Between a rice machine's flat top and its removable hopper sits one washable piece, which also carries the hopper's loose liner. Datum: x from the centre line, y rearward from a line across the top, z from the top face.

- Hide the top's opening: 252 wide from y 20 to 247, with corners of 28 in front and 3 behind, and up to 192 wide behind that, at least to y 268.
- Lead rice into a trough with its rim at z −8, 152 wide inside, y 33 to 237, without leaks.
- Liner foot: 150.4 wide, y 34.8 to 236.2, standing at z −5.5 with 5.5 kg of rice.
- Hopper foot: 250 wide, y 9 to 240, corners 35, standing at z 14. Its rear flange lies at z 20.
- Two M4 hopper screws pass down to the top at (±104, 256).
- A 10 mm finger on the hopper passes down at (88, 254).
- Ahead of y 119 the top slopes down evenly: at y 10 to 17 it lies 1.5 mm lower, at y 4 1.7 mm.
- Vinegar, salt, daily washing; 1,200 a year.

Two nested seats and a funnel between them make a shape that only a mould gives cheaply. I choose polypropylene, which stands vinegar and daily washing. All faces draw up or down, so the mould needs no slide. For this the front feet run up to z 12 over their whole length, trimmed flush inside the throat. Feet that ended at z 8.5 would leave up to 3 mm of air under the throat ahead of y 13, which would need a slide.

Outside it is 260 × 265 mm with 40 mm corners, enough to cover the opening, and its skirt is about 3 mm thick. The liner stands on a ledge 2.8 mm wide, with 0.4 mm of play a side; the hopper's foot has a 3.2 mm ledge. Between them the throat slopes inward. Below, a lip reaches 5 mm into the trough, so that grains fall past the joint.

The skirt hangs 0.3 mm clear of the top behind y 119; ahead of that the gap grows, to 2 mm at the front edge. The load goes through two front feet at x ±65, made 1.5 mm longer to meet the lower surface, and two rear bosses round the hopper screws. The shoulder over the lip also meets the trough's rim at z −8 without a gap, so the rim takes a share. A 12 mm hole passes the finger.

The part in CadQuery (millimetres):

```python
"""Collar. Here z counts from the bench, so the top face lies at z 432; x and y are as in the brief."""

import math
import cadquery as cq

SIDES = (-1, 1)


def tan(degrees):
    return math.tan(math.radians(degrees))


def polar(radius, degrees, centre=(0, 0)):
    return centre[0] + radius * math.cos(math.radians(degrees)), centre[1] + radius * math.sin(math.radians(degrees))


WALL = 3
TOP = 432
BROW = (-15, 430)
WELL_FRONT = 20
HOPPER_ROWS = [(446, 125, 9, 240, 35), (454, 125.2, 8.8, 240.2, 35), (526, 158, -32, 242, 18), (562, 160, -58, 243, 14), (573, 161, -60, 244, 14), (577, 164, -63, 246, 14), (585, 164.5, -63.5, 246.5, 14)]
COLLAR_HALF, COLLAR_FRONT, COLLAR_REAR, COLLAR_R, COLLAR_LOW, COLLAR_TOP = 130, 4, 269, 40, TOP + 0.3, 452
FRAME_TOP = 421
STIR_MODULE = 1.5
Z_STIR = 28
Z_STIR_IDLER = 60
STIR_STAGE = STIR_MODULE * (Z_STIR + Z_STIR_IDLER) / 2
SLOPE, SPREAD = 29.5, 23 * 360 / (Z_STIR + Z_STIR_IDLER)  # angles between the stirrers' gears, which fix the trough's rear
FRONT_STIR = (107, 356)
STIR_IDLER = polar(STIR_STAGE, SLOPE - 90 + SPREAD / 2, FRONT_STIR)
REAR_STIR = polar(STIR_STAGE, SLOPE + 90 - SPREAD / 2, STIR_IDLER)
TROUGH_R = 48.5
TROUGH_HALF = 79
TROUGH_FRONT, TROUGH_REAR, RIM_TOP = 30, REAR_STIR[0] + TROUGH_R + 0.4, FRAME_TOP + WALL
HOPPER_MAGNET, HOPPER_SCREWS = (88, 254, 419), [(s * 104, 256) for s in SIDES]
LINER_Z = RIM_TOP + 2.5
MOUTH_FRONT = TROUGH_FRONT + 1


def oblong(u0, u1, v0, v1, r=0):
    sketch = cq.Sketch().push([((u0 + u1) / 2, (v0 + v1) / 2)]).rect(u1 - u0, v1 - v0).reset()
    if r:
        sketch = sketch.vertices().fillet(r).reset()
    return sketch


def tapered(sections):
    """A ruled loft through (height, sketch)."""
    placed = [sketch.moved(cq.Location((0, 0, h))) for h, sketch in sections]
    return cq.Workplane("XY").placeSketch(*placed).loft(ruled=True)


def collar_ring(inset, rear=COLLAR_REAR):
    return oblong(inset - COLLAR_HALF, COLLAR_HALF - inset, COLLAR_FRONT + inset, rear - inset, COLLAR_R - inset)


def trough_mouth(inset):
    return oblong(inset - TROUGH_HALF, TROUGH_HALF - inset, MOUTH_FRONT + inset, TROUGH_REAR - inset, 10 - inset)


def collar_throat():
    # The seats of the hopper and of its liner
    z, rear = HOPPER_ROWS[0][0], HOPPER_ROWS[0][3] + 5
    return (
        tapered([(z, collar_ring(4.8, rear)), (COLLAR_TOP, collar_ring(4.5, rear))])
        .union(tapered([(LINER_Z, trough_mouth(3.4)), (z, collar_ring(8, rear))]))
        .union(tapered([(RIM_TOP - 5, trough_mouth(6.4)), (LINER_Z, trough_mouth(6.2))]))
    )


z, rear = HOPPER_ROWS[0][0], HOPPER_ROWS[0][3] + 5
collar = (
    tapered([(COLLAR_LOW, collar_ring(0)), (z, collar_ring(0.3)), (z + 0.8, collar_ring(1.1)), (COLLAR_TOP - 1, collar_ring(1.3)), (COLLAR_TOP, collar_ring(2.3))])
    .cut(tapered([(TOP, collar_ring(2.8)), (z - 2, collar_ring(3.2)), (COLLAR_TOP - WALL, collar_ring(3.8))]))
    .union(tapered([(RIM_TOP - 5, trough_mouth(3.9)), (RIM_TOP, trough_mouth(3.3))]))
    .union(tapered([(RIM_TOP, trough_mouth(1.2)), (z - 2.5, collar_ring(5.5, rear + 1.5))]))
    .union(tapered([(z - 2.5, collar_ring(2.6, rear + 0.8)), (COLLAR_TOP - 1.5, collar_ring(2.4, rear + 0.8))]))
)

# Two feet and two bosses stand on the machine's top; the hopper's finger passes the hole
for s in SIDES:
    collar = collar.union(
        tapered([(h, oblong(s * 65 - g, s * 65 + g, COLLAR_FRONT + 6 - g, WELL_FRONT - 3 + g)) for h, g in ((BROW[1] + 0.5, 0.9), (z - 2, 1.1))])
    )

# The feet run up into the throat's wall without an undercut, and this cut trims them flush inside
collar = collar.cut(collar_throat())

boss_height = COLLAR_TOP - WALL - TOP
hole_depth = COLLAR_TOP - TOP
for x, y in HOPPER_SCREWS:
    collar = collar.union(
        cq.Workplane(obj=cq.Solid.makeCone(5 - boss_height * tan(0.6), 5, boss_height, cq.Vector(x, y, TOP)))
    )
for x, y in HOPPER_SCREWS:
    collar = collar.cut(
        cq.Workplane(obj=cq.Solid.makeCone(2.9, 2.9 - hole_depth * tan(0.6), hole_depth, cq.Vector(x, y, TOP)))
    )

collar = collar.cut(
    cq.Workplane("XY", origin=(HOPPER_MAGNET[0], HOPPER_MAGNET[1], COLLAR_TOP)).circle(12 / 2).extrude(-WALL)
)

result = collar
```
